Please design the hub that joins a small robot drive's magnet ring to its shaft. Ten go into each robot, 1,500 a year.

Measure along the axis from the magnet ring's front edge, positive toward the driver board.

- Magnet ring, with its own steel back: bore 42, outside 49, from 0 to 12 mm; it runs in a 50 mm stator bore.
- Motor housing: a wall at -1.0 mm, and a bearing boss 18.75 mm across that stands up to 6.5 mm inside the ring.
- Shaft: 9 mm with a straight knurl, from 7.5 to 11.9 mm.
- Rotor's encoder disc: bore 19.5, outside 34.5, from 12.4 to 14.4 mm. It turns with the hub.
- Output's encoder disc: 15.5 mm across, at the same height, turning at another speed.

Peak torque is 4 N m, top speed 4,700 rpm. The discs must run true, because their sensors stand 0.4 mm off.

The bearing boss stands inside the magnet ring, so the hub has to be a cup that reaches over it. The magnet ring brings its own steel back, so the hub carries no flux and can be 7075. Every face is round about one axis, and turning keeps the magnet and disc seats true to the bore.

The rim is 41.95 mm across with a wall of about 1.5 mm. A 0.7 mm lip at the front sets the magnet ring's position and stays 0.3 mm off the housing wall. About 9 mm of bonded length gives 1,200 mm², so 4 N m shears the glue at only 0.16 MPa.

The 2 mm web clears the bearing boss by 1 mm. Its bore is pressed over the knurl for 4.4 mm. Behind it, a 23.5 mm shoulder sets the rotor disc's height and a 19.45 mm seat centres it. A 17 mm well inside that seat leaves the output's disc 0.75 mm of air all round.

The part in CadQuery (millimetres):

```python
"""Small rotor hub, about the drive's axis z, with the driver board toward +z.

z = 0 is the drive's output face; the magnet ring's front edge is at z = 32.5.
"""

import math
import cadquery as cq

LEAD, EDGE = 0.5, 0.3  # lead-in chamfers, large and small
BOND = 0.05
length, wall = 54, 1.5
bearing, bearing_z = (50, 66, 8), 2.5
retainer = 1.8
pinion_w, wheel_w = 6.5, 7.5
magnets, winding = 42, (3, 2.2)
rotor_bearing, seat_z = (10, 15, 3), 33
rotor_disc, output_disc = (19.5, 34.5), 15.5
FLOAT = 0.2
THRUST_T = 0.5
BOARD_T = 1.6
BOARD_ROOM = 2.7
MAGNET_T, READ_GAP = 2, 1.3  # a code disc, and its way to the board: the chip and 0.4 of air

bearing_end = bearing_z + bearing[2]
pinion_z = bearing_end + retainer + FLOAT
wheel_z = pinion_z + pinion_w
plate_z = wheel_z + wheel_w + FLOAT
chamber = plate_z + THRUST_T
stack_z = chamber + wall + 0.8 + winding[0]
seat_end = seat_z + 2 * rotor_bearing[2]
hub_z, hub_bore = math.ceil(seat_end + LEAD), rotor_bearing[0] - 1
board_z = length - wall - BOARD_ROOM - BOARD_T
magnet_z = board_z - READ_GAP - MAGNET_T
shaft_end = magnet_z - 0.5


def half_section(*corners):
    """The half section of a turned piece from corners (diameter, z), or (diameter, z, chamfer)."""
    plain, points = [cq.Vector(c[0] / 2, c[1]) for c in corners], []
    for k, (corner, at) in enumerate(zip(corners, plain)):
        near = (plain[k - 1], plain[(k + 1) % len(plain)])
        points += [at + (p - at).normalized() * corner[2] for p in near] if len(corner) > 2 else [at]
    return cq.Workplane("XZ").polyline([(p.x, p.y) for p in points]).close()


rim, inside, web = magnets - BOND, magnets - 2 * wall, hub_z + wall + 0.5
lip, end, boss, well = stack_z - 0.7, magnet_z + MAGNET_T - EDGE, rotor_disc[0], output_disc + 1.5

result = half_section(
    (inside, lip), (rim + 2, lip), (rim + 2, stack_z), (rim, stack_z), (rim, web, LEAD), (boss + 4, web),
    (boss + 4, magnet_z), (boss - BOND, magnet_z), (boss - BOND, end, EDGE), (well, end),
    (well, shaft_end), (hub_bore, shaft_end), (hub_bore, hub_z, FLOAT), (inside, hub_z),
).revolve(360, (0, 0, 0), (0, 1, 0))
```
